Five equal pulleys in each robot's forearm, 1,500 a year, carry 9 mm wide HTD 5M belts at up to 5,300 rpm; one of them drives a 36-tooth pulley at 2:1. All sit on 8 mm shafts with a 3 x 3 x 10 mm key and pass 0.64 N m at peak. Two stand on one shaft, with their belts 13 mm apart from middle to middle, and the inner of these presses against an 8 x 16 x 5 mm ball bearing, whose inner ring is 10.6 mm across.

The 2:1 step to 36 teeth sets 18 teeth, a pitch radius of 14.3 mm and a belt pull of 0.64 / 0.0143 = 45 N. Aluminium is ample for that and adds little inertia at 5,300 rpm. The blank is turned from bar, then grooved, tapped and broached.

I give it a flange on one side only. Turned round on the driving shaft, the same part supplies the belt's second edge, so one design serves all five places. The face is 11 mm wide for the 9 mm belt. On the shared shaft the two flanges point outward, which leaves 2 mm between the pulleys.

A boss 10.5 mm across and 0.5 mm high touches only the bearing's inner ring.

The key carries the torque. An M4 set screw enters through a tooth gap and bears on the key; 5 mm long, it ends 1.5 mm below the groove's floor, clear of the belt.

CAD program (CadQuery, mm):

```python
"""Small pulley."""

import math
import cadquery as cq

CLEARANCE = {4: 4.5}
KEY = {8: (3, 1.4)}  # DIN 6885 keys by shaft: width, depth in the hub
BELT_PITCH = 5
GROOVE_D, GROOVE_DEPTH = 3.1, 2.1
SMALL_TEETH = 18
PULLEY_FLANGE = 1.5
PULLEY_FACE = 11
PULLEY_END = PULLEY_FLANGE + PULLEY_FACE

bore, boss, boss_l, m = 8, 10.5, 0.5, 4
chamfer = 0.3

r = SMALL_TEETH * BELT_PITCH / (2 * math.pi) - 0.57
flange_r = r + 2.2

part = (
    cq.Workplane("XZ")
    .polyline([
        (bore / 2, -boss_l + chamfer),
        (bore / 2 + chamfer, -boss_l),
        (boss / 2, -boss_l),
        (boss / 2, 0),
        (flange_r - chamfer, 0),
        (flange_r, chamfer),
        (flange_r, PULLEY_FLANGE - chamfer),
        (flange_r - chamfer, PULLEY_FLANGE),
        (r, PULLEY_FLANGE),
        (r, PULLEY_END - chamfer),
        (r - chamfer, PULLEY_END),
        (bore / 2 + chamfer, PULLEY_END),
        (bore / 2, PULLEY_END - chamfer),
    ])
    .close()
    .revolve(360, (0, 0, 0), (0, 1, 0))
)

# belt grooves, round at the bottom and open outwards
groove_r = r - GROOVE_DEPTH + GROOVE_D / 2
grooves = (
    cq.Workplane("XY", origin=(0, 0, PULLEY_FLANGE))
    .polarArray((groove_r + r + 3) / 2, 0, 360, SMALL_TEETH)
    .slot2D(r + 3 - groove_r + GROOVE_D, GROOVE_D)
    .extrude(PULLEY_FACE)
)
part = part.cut(grooves)

# keyway
width, depth = KEY[bore]
keyway = cq.Workplane("XY", origin=(0, 0, -boss_l)).box(
    bore / 2 + depth, width, PULLEY_END + boss_l, centered=(False, True, False)
)
part = part.cut(keyway)

# set screw: clearance down to the thread, then tapped through to the bore
thread = min(r, bore / 2 + 9)
z = PULLEY_FLANGE + PULLEY_FACE / 2
access = cq.Workplane("YZ", origin=(thread, 0, z)).circle(CLEARANCE[m] / 2).extrude(r - thread)
tap = cq.Workplane("YZ", origin=(bore / 2 - 1, 0, z)).circle(m / 2).extrude(thread - bore / 2 + 1)

result = part.cut(access).cut(tap)
```
